The visible thumb of a prosthetic hand, rigid, with a touch sensor in its pad. Origin in the middle of the stem's collar face; x along the stem, y toward the gripped object.

- The stem ends in a 12 mm collar and a steel spigot, 7.03 mm in diameter and 7 mm long, with a 3.2 mm bore for wires. The joint is permanent.
- The sensor platform hinges on a 2 mm pin at (20.5, 6.4). From there its length points 33 degrees toward y, and it is turned 15 degrees about that length, clockwise seen from the tip.
- The platform is 7.7 mm wide, from 2.8 mm behind the pin to 25.8 mm ahead. Its soft face stands 6.1 mm above the pin and must touch first.
- The force sensor lies 2.65 mm below the pin, 18 mm ahead. Two 0.35 mm wires lead to it, and two more to a microphone in the platform, 12.5 mm ahead of the pin.
- 45 N on the pad, 20 mm ahead of the pin.
- Thumb-like, no sharp edges under a glove. 20 a year.

The shape is a bent, tapering round body, 12.7 mm at the collar, 13.3 mm at its thickest and 6.4 mm at the tip. With its edges rounded, it slides easily into a glove. For 20 a year I mill it from solid 6061 aluminium and finish it with a ball cutter. That leaves sharp edges, so all outer ones are rounded to 0.25 mm by hand, those of the pocket's floor at the tip too, before I polish it. At the collar the load makes 45 N x 41 mm = 1.8 N m. Round the 7 mm seat that is about 10 MPa.

The seat is 7.5 mm deep, so the collar closes before the spigot bottoms, and 0.03 mm tight for a press fit.

The pad's pocket is 8 mm wide and open at the tip, because the platform reaches past the metal. Its side walls stop 3 mm above the pin, about half the height of the soft face, so things meet that first. At full height as far as the tip, these walls would run out to a knife edge in the last 5 mm, where the body gets narrower than the pocket, and cut the glove. So they slope down from 12 mm ahead of the pin and end at the floor at 18 mm, and are at least 0.5 mm thick everywhere. A slope lets the glove slide over their ends, where a step would catch it. The floor lies at the sensor's level. A 2 mm hole brings the wires from the spigot to a groove in it, 1.2 mm deep, where the platform can't pinch them.

The model, in CadQuery:

```python
"""Thumb, drawn about the platform's pin: X runs along the last length to the tip, Y toward the gripped object. The middle of the stem's collar face lies at THUMB_BASE."""

import math
import cadquery as cq


def polar(origin, radius, degrees):
    return (origin[0] + radius * math.cos(math.radians(degrees)), origin[1] + radius * math.sin(math.radians(degrees)))


def bearing(a, b):
    """The direction from a to b, in degrees."""
    return math.degrees(math.atan2(b[1] - a[1], b[0] - a[0]))


def carried(origin, turn, point):
    """Where a point of a piece lies, if the piece stands at origin and is turned."""
    return polar(origin, math.hypot(*point), turn + bearing((0, 0), point))


PIN_GRIP = 0.02  # a hole that grips a stock dowel is made so much under its size
TOOL_R = 1.6  # inside corners of milled pieces
TONGUE_W = 8
PIN_D = 2
PIN_SEAT = PIN_D - PIN_GRIP
TIP_WIRE_D = 2
PLATFORM_UNDER = 1.8
FSR_T = 0.35
PUCK_T = 0.5
SENSOR_FLOOR = PLATFORM_UNDER + PUCK_T + FSR_T
STEM_END = 18
STEM_SPIGOT_D = 7
STEM_SPIGOT_L = 7
THUMB_BEND = 33
THUMB_PIVOT = (38.5, 6.4)
PAD_TWIST = -15  # about the thumb's last length, so that the pad faces the fingers
THUMB_BASE = carried((0, 0), -THUMB_BEND, (STEM_END - THUMB_PIVOT[0], -THUMB_PIVOT[1]))
THUMB_ROWS = [(*THUMB_BASE, 0, -THUMB_BEND, 12.7), (-14.9, 2.3, 0, -27, 13), (-8.6, -0.2, 0, -14, 13.3), (-1.8, -0.9, 0, -2, 12.6), (5.5, -0.6, 0, 3, 11.9),
              (12.2, -0.2, 0, 3, 11.4), (17.7, -0.1, 0, 1, 10.7), (21.6, -0.3, 0, 0, 9.2), (24, -0.7, 0, 0, 6.4)]
THUMB_FLAT, THUMB_HEEL, THUMB_SEAT_L = 3, -4, STEM_SPIGOT_L + 0.5
THUMB_WALL_ENDS = (12, 18)  # the pocket's side walls slope down from the first to the floor at the second; further on they would be a knife edge
THUMB_SINK = (3.2, 6.4)  # the countersink of the pivot's hole: diameter, and height above the middle
THUMB_WIRE_D = TIP_WIRE_D
THUMB_GROOVE, THUMB_GROOVE_DEPTH = (-3.2, 17.3, 2.2), 1.2  # start, length, width: for the sensors' leads

THUMB_FLOOR, TWIST = -SENSOR_FLOOR, cq.Location((0, 0, 0), (1, 0, 0), PAD_TWIST)
PAD_SIDE, PAD_FACE = cq.Plane(TWIST), cq.Plane(TWIST * cq.Plane.named("XZ").location)
THUMB_AXIAL = (*THUMB_BASE, 0), (*polar((0, 0), 1, -THUMB_BEND), 0)
THUMB_WIRE_RUN = PAD_SIDE.toWorldCoords((-1.5, THUMB_FLOOR - THUMB_GROOVE_DEPTH / 2, 0)) - cq.Vector(*THUMB_BASE, 0)


def thumb_form():
    sections = []
    for *centre, turn, d in THUMB_ROWS:
        plane = cq.Plane(tuple(centre), xDir=(*polar((0, 0), 1, turn + 90), 0), normal=(*polar((0, 0), 1, turn), 0))
        sections.append(cq.Workplane(plane).circle(d / 2).val())
    return cq.Workplane(obj=cq.Solid.makeLoft(sections))


# seen from the side: the top of the pocket's walls, their slope, and the open floor at the tip
wall_top = [(THUMB_HEEL, THUMB_FLAT), (THUMB_WALL_ENDS[0], THUMB_FLAT), (THUMB_WALL_ENDS[1], THUMB_FLOOR), (35, THUMB_FLOOR)]
above_walls = cq.Workplane(PAD_SIDE).polyline([*wall_top, (35, 10), (THUMB_HEEL, 10)]).close().extrude(10, both=True)

floor = cq.Workplane(PAD_FACE).workplane(offset=-THUMB_FLOOR)
pocket = (
    floor.center((THUMB_HEEL + 35) / 2, 0)
    .rect(35 - THUMB_HEEL, TONGUE_W)
    .extrude(-10)
    .edges(cq.selectors.ParallelDirSelector(PAD_FACE.zDir))
    .edges("<X")
    .fillet(TOOL_R)
)
groove = (
    floor.center(THUMB_GROOVE[0] + THUMB_GROOVE[1] / 2, 0)
    .slot2D(*THUMB_GROOVE[1:])
    .extrude(THUMB_GROOVE_DEPTH)
)

pin_hole = cq.Workplane(PAD_SIDE).circle(PIN_SEAT / 2).extrude(10, both=True)
sink_r, sink_top = THUMB_SINK[0] / 2, THUMB_SINK[1]
sink = (
    cq.Workplane(PAD_FACE)
    .polyline([(0, sink_top - sink_r), (sink_r, sink_top), (0, sink_top)])
    .close()
    .revolve(360, (0, 0), (0, 1))
)

# the stem's seat, with the drill's point at its end
stem_seat = (
    cq.Workplane(cq.Plane(THUMB_AXIAL[0], xDir=THUMB_AXIAL[1], normal=(0, 0, 1)))
    .polyline([(0, 0), (0, STEM_SPIGOT_D / 2), (THUMB_SEAT_L, STEM_SPIGOT_D / 2), (THUMB_SEAT_L + 0.3 * STEM_SPIGOT_D, 0)])
    .close()
    .revolve(360, (0, 0), (1, 0))
)
wire_hole = (
    cq.Workplane(cq.Plane((*THUMB_BASE, 0), normal=THUMB_WIRE_RUN.normalized()))
    .circle(THUMB_WIRE_D / 2)
    .extrude(THUMB_WIRE_RUN.Length)
)

thumb = (
    thumb_form()
    .cut(above_walls)
    .cut(pocket)
    .cut(groove)
    .cut(pin_hole)
    .cut(sink)
    .cut(stem_seat)
    .cut(wire_hole)
)

# All outer edges are rounded to 0.25 by hand, before polishing
result = thumb
```
